- Moving body that holds the first regenerator of a two-stage helium cooler. Top near 300 K, bottom near 77 K; about 25 W of cooling is available.
- Heights are from the cold station's floor, where it rests when stopped.
- Cylinder bore 50 mm. The station's copper cup surrounds the lowest 20 mm; leaving gas must cool it.
- Packing: bronze screens and porous end discs, 40 mm across, 59 mm high in all.
- Lid: seats at 96 mm, with an M42 × 1.5 spigot 13 mm long.
- Second displacer: a tongue 15.5 mm across enters 14.5 mm from below. A cross pin 6 mm × 40 mm, with a 6.08 mm knurl at one end, holds it at 7 mm height.
- Pull from the lid: at most 1.8 kN (1.4 MPa × 1,261 mm² of driving cap).
- Stroke 25 mm at 2.4 Hz in dry helium, 8 to 22 bar.
- Yearly need: 400.

Heat running down this wall is lost cooling, so the material comes first. The 4.9 mm wall has 691 mm², and 59 mm of it lies beside the packing. Stainless would leak 32 W (223 K × 12.3 W/m K × 691 mm² / 59 mm), more than the stage produces. Phenolic laminate, at about 0.3 W/m K, leaks 0.8 W. It is turned.

- **Outside:** 49.8 mm, a running fit. The lowest 27 mm is 48.6 mm, which leaves a 0.7 mm gap for gas.
- **Outlets:** four 4 mm openings centred at 21.5 mm, at the copper cup's rim, so the gas sweeps its whole height.
- **Plenum:** 32 mm wide and 5 mm deep under the packing. The step to 40 mm carries the lower porous disc.
- **Lid thread:** 16 mm deep, 3 mm beyond the spigot. The wall there is 3.9 mm and sees 3 MPa (1,766 N / 562 mm²).
- **Link socket:** 16 mm wide, 15 mm deep, so the tongue floats. The pin ends 4.3 mm inside the surface, clear of the honed bore.

The part in build123d (millimetres):

```python
"""First displacer."""

from build123d import *

BASE_Z = 366
STATION1_Z = 160
RUN = 0.2
EDGE = 0.5
M42 = (42, 1.5)
BORE1 = 50
STATION1_FLOOR = 12
CYLINDER1_Z = STATION1_Z + STATION1_FLOOR
NOSE_L = 40
COLLAR_T = 8
COLLAR_Z = BASE_Z - COLLAR_T
BUMPER = (27, 17.5, 5)
BUMPER_SEAT = 2
STROKE, SLACK = 25, 3
POST_HEAD_T = 4
CAP_FLOOR = 5
POST_SHANK = CAP_FLOOR + SLACK
CAP_Z = COLLAR_Z - NOSE_L + BUMPER_SEAT - BUMPER[2] - STROKE - POST_HEAD_T - POST_SHANK
LID_T = 10
LID_SPIGOT = 13
PLENUM_D = 32
PLENUM_H = 5
LID_Z = CAP_Z - LID_T
DISPLACER1_H = LID_Z - CYLINDER1_Z
MATRIX1_D = 40
MATRIX1_Z = 24
GAS_GAP = 0.7
GAP1_L = 27
OUTLET_D = 4
LINK_D = 16
LINK_L = 15
LINK_PIN = (6, 40)
LINK_PIN_Z = 7
OUTLET1_Z, OUTLET1_ANGLES, LID_THREAD_L = MATRIX1_Z - PLENUM_H / 2, (45, 135), LID_SPIGOT + 2 * M42[1]
UP = (Align.CENTER, Align.CENTER, Align.MIN)


def rod(d, z0, z1, mode=Mode.ADD):
    with Locations((0, 0, z0)):
        Cylinder(d / 2, z1 - z0, align=UP, mode=mode)


def bore(d, z0, z1):
    rod(d, z0, z1, Mode.SUBTRACT)


def bevel(part, size, *rims):
    """Chamfers the round edges at (diameter, z) on the axis."""
    circles = part.edges().filter_by(GeomType.CIRCLE)
    chamfer([e for e in circles for d, z in rims if abs(2 * e.radius - d) + (e.arc_center - (0, 0, z)).length < 1e-3], size)


def radial(z, angle=0, r=0):
    """A place whose z axis points straight out from the part's axis."""
    return Location((0, 0, z), angle) * Location((r, 0, 0), (0, 90, 0))


foot = BORE1 - 2 * GAS_GAP
with BuildPart() as p:
    rod(foot, 0, GAP1_L)
    rod(BORE1 - RUN, GAP1_L, DISPLACER1_H)
    bore(MATRIX1_D, MATRIX1_Z, DISPLACER1_H)
    bore(M42[0], DISPLACER1_H - LID_THREAD_L, DISPLACER1_H)
    bore(PLENUM_D, MATRIX1_Z - PLENUM_H, MATRIX1_Z)
    bore(LINK_D, 0, LINK_L)
    bevel(p, EDGE, (foot, 0), (LINK_D, 0))
    with Locations(*[radial(OUTLET1_Z, a) for a in OUTLET1_ANGLES]):
        bore(OUTLET_D, -BORE1, BORE1)
    with Locations(radial(LINK_PIN_Z, 90)):
        bore(LINK_PIN[0], -BORE1, BORE1)

result = p.part
```
